- Lower half of the grip that holds a rotor motor on a quadcopter's arm, a carbon tube 50 mm across.
- Datum: where the rotor axis crosses the tube's axis; x outward along the arm, z up.
- The upper half has two saddles 18 mm wide at x = -41 and x = 33. Each has M5 threads at y = ±31 that open downward at z = 1 and are 16 mm deep.
- The tube has a 5.2 mm hole in its underside at x = -41, for fixing the motor's angle and station.
- Four M5 socket screws hold the motor, at x = ±14, y = ±30.5, with their heads facing down at z = 28. A key must reach them with the grip closed.
- The rotor pulls up with 446 N and twists the grip about its own axis with 23 N m.
- Spray, dust and vibration. 1,600 a year.

The rotor lifts the upper half off the tube, so this piece has to hold it down: the outer band takes the larger share, 446 N x 41 / 74 = 247 N, or 124 N on each of its M5 screws, small beside their preload. The twist becomes 23 N m / 0.074 m = 311 N sideways at each saddle.

At 1,600 a year an extrusion die pays. The 6061 profile already has the saddle, and milling clears the space between two 18 mm bands, leaving a 5 mm plate that joins them. Only the bands touch the tube.

Each band stops 1 mm below the tube's axis. That leaves 2 mm between the halves, so the screws close on the tube and not on each other.

Under the tube the inner band is 11 mm thick and has an M5 thread. A screw there enters the tube's hole and stops the grip from turning or sliding. Four 6 mm holes in the plate let a key through to the motor's screws.

CAD program (build123d, mm):

```python
"""Mount clamp."""

import math
from collections import namedtuple
from build123d import *

TUBE_D = 50
MOUNT_W = 74
BANDS, BAND_W, BAND_SCREW, CLAMP_X, CLAMP_Z, SPLIT = (-41, 33), 18, 31, (-52, 44), (-36, -31), 1
MOTOR_SCREW = (14, 30.5)
DRAIN_D = 24
PITCH = {3: 0.5, 4: 0.7, 5: 0.8, 6: 1, 8: 1.25, 10: 1.5, 12: 1.5, DRAIN_D: 1.5}
Z = Vector(0, 0, 1)
ALONG_X = Plane.YZ
CUT = Mode.SUBTRACT
Bore = namedtuple("Bore", "at along d depth kind lead", defaults=("drill", 0))  # kind: drill, tap, ream or flat; lead: the chamfer at its mouth


def pairs(u, v):
    """Four places, mirrored both ways."""
    return [(i * u, j * v) for i in (1, -1) for j in (1, -1)]


def corners(u0, u1, v0, v1, r=0):
    return [(u0, v0, r), (u1, v0, r), (u1, v1, r), (u0, v1, r)]


def outline(points, plane=Plane.XY):
    """A sketch through corners (u, v) or (u, v, radius)."""
    with BuildSketch(plane) as sketch:
        Polygon(*(p[:2] for p in points), align=None)
        for u, v, r in (p for p in points if len(p) > 2 and p[2]):
            fillet(sketch.vertices().sort_by_distance((u, v, 0))[0], r)
    return sketch.sketch


def prism(points, w0, w1, plane=Plane.XY, mode=Mode.ADD):
    extrude(outline(points, plane.offset(w0)), w1 - w0, dir=plane.z_dir, mode=mode)


def rod(d, w0, w1, spots=((0, 0),), plane=Plane.XY, mode=Mode.ADD, draft=0):
    """Round bosses or holes; with draft they narrow from w0 to w1."""
    way, high = plane.z_dir * math.copysign(1, w1 - w0), abs(w1 - w0)
    seats = [Plane(plane.from_local_coords((*spot, w0)), plane.x_dir, way) for spot in spots]
    far = d / 2 - high * math.tan(math.radians(draft))
    add([Solid.make_cone(d / 2, far, high, seat) if draft else Solid.make_cylinder(d / 2, high, seat) for seat in seats], mode=mode)


def drill(bores):
    holes = [Solid.make_cylinder(b.d / 2, b.depth, Plane(b.at, z_dir=b.along)) for b in bores]
    cores = [Solid.make_cylinder(round(b.d - PITCH[b.d], 1) / 2, b.depth + 3 * PITCH[b.d], Plane(b.at, z_dir=b.along)) for b in bores if b.kind == "tap"]
    leads = [Solid.make_cone(b.d / 2 + b.lead, b.d / 2 - b.lead, 2 * b.lead, Plane(b.at, z_dir=b.along)) for b in bores if b.lead]
    add(holes + cores + leads, mode=CUT)


BAND_SPOTS = [(x, k * BAND_SCREW) for x in BANDS for k in (1, -1)]
CLAMP_BORES = [*(Bore((x, y, CLAMP_Z[0]), Z, 5.5, -CLAMP_Z[0] - SPLIT) for x, y in BAND_SPOTS), Bore((BANDS[0], 0, CLAMP_Z[0]), Z, 5, 13, "tap"),
               *(Bore((x, y, CLAMP_Z[0]), Z, 6, CLAMP_Z[1] - CLAMP_Z[0]) for x, y in pairs(*MOTOR_SCREW))]  # a key reaches the motor's screws through these
holes = True

with BuildPart() as part:
    prism(corners(*CLAMP_X, -MOUNT_W / 2, MOUNT_W / 2), *CLAMP_Z)
    for x in BANDS:
        prism(corners(x - BAND_W / 2, x + BAND_W / 2, -MOUNT_W / 2, MOUNT_W / 2), CLAMP_Z[1], -SPLIT)
    rod(TUBE_D, *CLAMP_X, plane=ALONG_X, mode=CUT)
    if holes:
        drill(CLAMP_BORES)

result = part.part
```
